- Rear part of a hollow, white, box-shaped module that raises a robot. Datum: centre of the module's underside, y to the rear.
- Continues the front part: outside 400 square, 360 high, upright corners R65, joint plane at y 130. The front part has grooves 4.3 deep for tongues at x ±191, about 300 long, and bonding flanges beside them. The groove at x -191 is 4.6 wide and locates this part; the one at x 191 is 6.4 wide, to allow for the prints' shrinkage.
- Foot plate below: M4 screws at (±66, 162).
- Deck plates on top, 350 square over the whole module: M4 at (±66, 162), with a 6 mm ear between plate and thread, and at (±147.5, 147.5).
- Carries its share of 82 N from above. Students lift the module between two palms, about 62 N each.
- Indoor use, seen from all sides. Eight a year.

The seam should disappear, so this part is printed upright on its floor in white PLA, with its layers level all round. Walls are 2 mm, two beads, and the floor is 2.4, which keeps the module light enough to lift.

A flat roof would need props. Instead the rim grows in from the wall at 45° over its last 30 mm and ends in an opening 340 wide, so the deck plates rest on 5 mm of rim. The screw bosses hang from the wall on the same slope. Those at x ±66 stop 6 short of the top, to leave room for the ears.

Flanges 16 wide run up both sides of the seam for epoxy and stiffen the wall there. Each has a tongue 4 thick that reaches 4 into the front part. The lower outside edge ends in a bevel, because a full round would overhang too far near the bed.

The model, in FreeCAD:

```python
"""Spacer back."""

import FreeCAD as App
import Part
from FreeCAD import Vector
from math import hypot, sqrt

PITCH = 370
PLATE_T = 5                       # two plates make the dark gap between modules
MODULE_H = PITCH - 2 * PLATE_T
MODULE_W, CORNER_R, EDGE_R = 400, 65, 15
BED_BEVEL = 9                     # the lower round runs out in a bevel that prints without support
SEAM_Y = 130                      # the printer's bed is 350 deep: the back is a glued part of its own
WALL, SKIN = 2, 2.4               # upright walls, level skins
RIM_W = 30                        # corbelled rim that closes a shell's top without support
SEAM_FLANGE = (16, 6)
TONGUE = 4
RING_D = 300
RING_T = 6
EDGE_SCREW, CORNER_SCREW = (162, 66), 147.5
BOSS_D = 14


def insert_r(thread):
    """Radius of the hole that the stock heat-set inserts ask for."""
    return (thread + 1) / 2


def fourfold(x, y):
    """A point and its mirror image in the diagonal, in all four quarters."""
    return [p for a, b in ((x, y), (y, x)) for p in ((a, b), (-b, a), (-a, -b), (b, -a))]


def mirrored(x, y):
    """Rear right, rear left, front left, front right."""
    return [(x, y), (-x, y), (-x, -y), (x, -y)]


def level(points, z):
    return [Vector(x, y, z) for x, y in points]


EDGE_SCREWS, CORNER_SCREWS = fourfold(*EDGE_SCREW), mirrored(CORNER_SCREW, CORNER_SCREW)


def edges_at(shape, z):
    """The edges whose centres lie at this height."""
    return [e for e in shape.Edges if abs(e.CenterOfMass.z - z) < 0.01]


def rounded_block(width, radius, height, z=0):
    """A square block about the z axis, with rounded upright edges."""
    block = Part.makeBox(width, width, height, Vector(-width / 2, -width / 2, z))
    return block.makeFillet(radius, edges_at(block, z + height / 2))


def shell_block(inset):
    """A module's rounded block, drawn in by a wall for the room inside it."""
    low = SKIN if inset else 0
    bevel = BED_BEVEL - inset / 2
    block = rounded_block(MODULE_W - 2 * inset, CORNER_R - inset, MODULE_H - 2 * low, low)
    block = block.makeChamfer(bevel, edges_at(block, low))
    return block.makeFillet(EDGE_R - inset, edges_at(block, low + bevel))


def shell_floor():
    """Bosses for the foot plate's inserts, and the flanges along the seam."""
    floor = [Part.makeCylinder(BOSS_D / 2, 12 - SKIN / 2, p) for p in level(EDGE_SCREWS, SKIN / 2)]
    for s in (-1, 1):
        x = s * (MODULE_W - SEAM_FLANGE[0] - WALL) / 2
        floor.append(Part.makeBox(SEAM_FLANGE[0], 2 * SEAM_FLANGE[1], MODULE_H - EDGE_R + 2,
                                  Vector(x - SEAM_FLANGE[0] / 2, SEAM_Y - SEAM_FLANGE[1], 0)))
    return floor


def seam_cutter():
    """All that lies behind the seam, with the two tongues that reach forward."""
    cutter = Part.makeBox(2 * MODULE_W, MODULE_W, MODULE_H + 2, Vector(-MODULE_W, SEAM_Y, -1))
    tongues = []
    for s in (-1, 1):
        x = s * (MODULE_W - SEAM_FLANGE[0] - WALL) / 2 - TONGUE / 2
        points = [
            Vector(x, SEAM_Y, RIM_W),
            Vector(x, SEAM_Y, MODULE_H - RIM_W),
            Vector(x, SEAM_Y - TONGUE, MODULE_H - RIM_W - TONGUE),
            Vector(x, SEAM_Y - TONGUE, RIM_W + TONGUE),
        ]
        profile = Part.Face(Part.makePolygon(points + points[:1]))
        tongues.append(profile.extrude(Vector(TONGUE, 0, 0)))
    return cutter.multiFuse(tongues).removeSplitter()


def gusset(point, way, top, reach):
    """A screw boss that hangs from a wall on a 45 degree slope; way is the direction of that wall."""
    along = Vector(way[0], way[1], 0)
    side = Vector(way[1], -way[0], 0) * (BOSS_D / 2)
    start = Vector(point[0], point[1], top) - side
    outline = [(-BOSS_D / 2, 0), (-BOSS_D / 2, -12), (reach, -12 - reach - BOSS_D / 2), (reach, 0)]
    points = [start + along * u + Vector(0, 0, v) for u, v in outline]
    return Part.Face(Part.makePolygon(points + points[:1])).extrude(side * 2)


def outward(x, y):
    return (x / abs(x), 0) if abs(x) > abs(y) else (0, y / abs(y))


def spacer():
    inner = MODULE_W / 2 - WALL
    room = shell_block(WALL)
    # The rim grows in from the walls at 45 degrees
    room = room.makeChamfer(RIM_W - WALL, edges_at(room, MODULE_H - SKIN))
    top = max(room.Faces, key=lambda f: f.CenterOfMass.z)
    floor_opening = rounded_block(RING_D, BOSS_D, SKIN)
    room = room.multiFuse([top.extrude(Vector(0, 0, SKIN)), floor_opening]).removeSplitter()

    # Gussets under the deck plates' screws; those at the edges also carry the 6 mm ears
    gussets = []
    for point in EDGE_SCREWS:
        gussets.append(gusset(point, outward(*point), MODULE_H - RING_T, inner + 1 - EDGE_SCREW[0]))
    for x, y in CORNER_SCREWS:
        reach = CORNER_R - WALL + 1 - sqrt(2) * (CORNER_SCREW + CORNER_R - MODULE_W / 2)
        gussets.append(gusset((x, y), (x / hypot(x, y), y / hypot(x, y)), MODULE_H, reach))
    room = room.cut(gussets).cut(shell_floor())

    shell = shell_block(0)
    shell = shell.makeFillet(EDGE_R, edges_at(shell, MODULE_H))
    shell = shell.cut(room)
    holes = level(EDGE_SCREWS, MODULE_H - RING_T - 12) + level(CORNER_SCREWS, MODULE_H - 12) + level(EDGE_SCREWS, 0)
    return shell.cut([Part.makeCylinder(insert_r(4), 12, p) for p in holes])


whole = spacer()

back = whole.common(seam_cutter()).removeSplitter()

result = back
Part.show(result)
```
